- The visible cover of a small robot's lifting column. A spine inside carries all arm loads; the cover takes only a light cap and a hand's push.
- Datum: column axis, at the floor of the collar that the cover stands in.
- The collar's pocket is 45 mm deep: 85.3 mm in radius, with a flat front 72.3 mm from the axis.
- The parts inside are 81.7 mm in radius, with their flat 68.7 mm from the axis. One of them, centred 415 mm up, and the cap at 469 mm have M3 threads 50° each side of the back. The cap sits at 475 mm.
- Two carriage tongues, 12 mm wide and 29 mm each side of the middle, pass out through the flat front. They sweep from 100 to 379 mm up, and cables reach 26 mm higher. The tongues are already in place when the cover is lowered on.
- Seen by the public; white.
- 200 a year.

The section is constant, round with a flat front, and 200 covers a year use only 95 m of it. A simple hollow die gives the shape in one step, where rolled sheet would need a seam and a separate flat. I extrude it in 6063-T6, 170 mm across with a 3 mm wall. At the sizes in the brief, that leaves 0.3 mm to the collar outside and to the fitted parts inside. It is too little: even a precision profile this wide may be 1 mm over or under size, and powder coat takes about 0.1 mm a side, so a cover at either limit misses by 0.6 mm across. A wall thin enough to make room for both gaps would be hard to extrude this wide, so the cover keeps its size and I ask its neighbours' designers for gaps of 1 mm: the collar's pocket opened to 86 mm in radius and 73 mm to its flat, and the parts inside cut down to 81 mm and 68 mm. Tolerance and coat take up to 0.5 + 0.1 = 0.6 mm a side, so 0.4 mm is left at either limit. Left empty, the gaps would let a hand's push twist the slots up to 1.8 mm sideways, onto the tongues, and the screws would pull the wall in. So plastic shims as thick as the gap left fill it: they are stuck round the threads inside before the cover is lowered on, and pushed in between cover and collar afterwards.

Each cover is sawn to 475 mm and gets two slots in the flat. They are 15 mm wide, so a 12 mm tongue has 1.5 mm each side. They end 405 mm up, where the highest cable comes, and are open at the bottom: closed slots could not be lowered over the tongues. The collar hides the open ends. With the cables at the brief's height, the highest one has no gap to the slot's end at the top of the stroke and would chafe on it. A longer slot wouldn't free it, as the part inside that is centred 415 mm up is 20 mm thick and so starts at 405 mm too. I therefore ask the carriage's designer to have the cables tied 2 mm lower on it before the cover is fitted, for a gap of 2 mm to both.

Four countersunk M3 holes at the back hold the cover and cap with flush heads. White powder coat finishes it. The model below shows the cover alone, without its shims.

CAD program (build123d, mm):

```python
"""Column shell. z = 0 lies 85 mm below the datum, the collar's floor; the flat front faces -y."""

from collections import namedtuple
from build123d import *

UP = (0, 0, 1)
RIGHT = (1, 0, 0)
BACK = (0, 1, 0)
CUT = Mode.SUBTRACT


def both(v, middle=0):
    return (middle - v, middle + v)


def seats(way, level, points):
    """Where screw heads bear: they look along way, from that level on its axis; the points give the other two coordinates."""
    axis = [abs(v) for v in way].index(1)
    return [Plane((*p[:axis], level, *p[axis:]), z_dir=way).location for p in map(tuple, points)]


CLEAR = {2.5: 2.9, 3: 3.4, 4: 4.5, 5: 5.5, 6: 6.6, 8: 9}
HEADS = {  # diameter, height, key
    "ISO4762": {2.5: (4.5, 2.5, 2), 3: (5.5, 3, 2.5), 4: (7, 4, 3), 5: (8.5, 5, 4), 6: (10, 6, 5), 8: (13, 8, 6)},
    "ISO7380": {3: (5.7, 1.65, 2), 4: (7.6, 2.2, 2.5), 5: (9.5, 2.75, 3), 6: (10.5, 3.3, 4)},
    "ISO10642": {3: (6.72, 1.86, 2), 4: (8.96, 2.48, 2.5)}}
JointSize = namedtuple("JointSize", "ring_d ring_h ring_pcd out_d out_pcd screw pilot_d shaft_d bearing seat_d bore tube_d stator_d stator_bore stator_h housing_d cap_pcd hub flange_d")
LARGE = JointSize(110, 18, 100, 84, 72, 4, 62, 25, "6805", 28.5, 20, 18, 69, 42, 20, 82, 75.5, 10, 109.7)  # the joint that turns the column; only its hub's height is used here
LINK_GAP = 1
BASE_H = 74
COLUMN_D = 170  # the collar and the parts inside are to stand 1 mm off the cover; shims fill the gaps
COLUMN_WALL = 3
COLUMN_FLAT = 72
COLUMN_TOP = 575
CAP_H = 15
SLOT_X = 29
SLOT_W = 15
SLOT_TOP = 490  # 2 mm over the highest cable, with the cables tied 2 mm lower on the carriage
FOOT_Z = BASE_H + LINK_GAP + LARGE.hub
SPINE_Z = (FOOT_Z + 10, 490)
SHELL_SCREWS = [Rot(0, 0, a) * seats(BACK, COLUMN_D / 2, [(0, z)])[0] for a in both(50) for z in (SPINE_Z[1] + 10, COLUMN_TOP - CAP_H - 6)]


def prism(way, corners, span, mode=Mode.ADD):
    """An outline of (u, v) or (u, v, radius), drawn out along RIGHT (y, z), BACK (x, z) or UP (x, y)."""
    plane = {RIGHT: Plane.YZ.offset(span[0]), BACK: Plane.XZ.offset(-span[0]), UP: Plane.XY.offset(span[0])}[way]
    with BuildSketch(plane) as outline:
        Polygon(*[c[:2] for c in corners], align=None)
        for c in corners:
            if len(c) > 2:
                fillet(outline.vertices().sort_by_distance(c[:2])[0], c[2])
    extrude(outline.sketch, span[1] - span[0], dir=way, mode=mode)


def holes(places, d, depth, above=0):
    with Locations(*[p * Pos(0, 0, (above - depth) / 2) for p in places]):
        Cylinder(d / 2, depth + above, mode=CUT)


def countersunk(places, d, depth):
    head = HEADS["ISO10642"][d][0] + 0.1
    holes(places, CLEAR[d], depth)
    with Locations(*[p * Pos(0, 0, -head / 4) for p in places]):
        Cone(0, head / 2, head / 2, mode=CUT)


def column_section(inset, z, mode=Mode.ADD, corner=8):
    """The column's outline, round with a flat front, set in by so much."""
    with BuildSketch(Plane.XY.offset(z[0])) as section:
        Circle(COLUMN_D / 2 - inset)
        with Locations((0, inset - COLUMN_FLAT)):
            Rectangle(COLUMN_D, COLUMN_D, align=(Align.CENTER, Align.MAX), mode=CUT)
        fillet(section.vertices().group_by(Axis.Y)[0], corner + 6 - inset)
    extrude(section.sketch, z[1] - z[0], mode=mode)


def make_column_profile():
    z = (FOOT_Z, COLUMN_TOP - CAP_H)
    with BuildPart() as profile:
        column_section(0, z)
        column_section(COLUMN_WALL, z, CUT)
    return profile.part


with BuildPart() as shell:
    add(make_column_profile())
    for x in both(SLOT_X):
        a, b = both(SLOT_W / 2, x)
        prism(BACK, [(a, FOOT_Z), (b, FOOT_Z), (b, SLOT_TOP, 3.5), (a, SLOT_TOP, 3.5)], (-COLUMN_FLAT - 1, COLUMN_WALL + 1 - COLUMN_FLAT), CUT)
    countersunk(SHELL_SCREWS, 3, 5)

result = shell.part
```
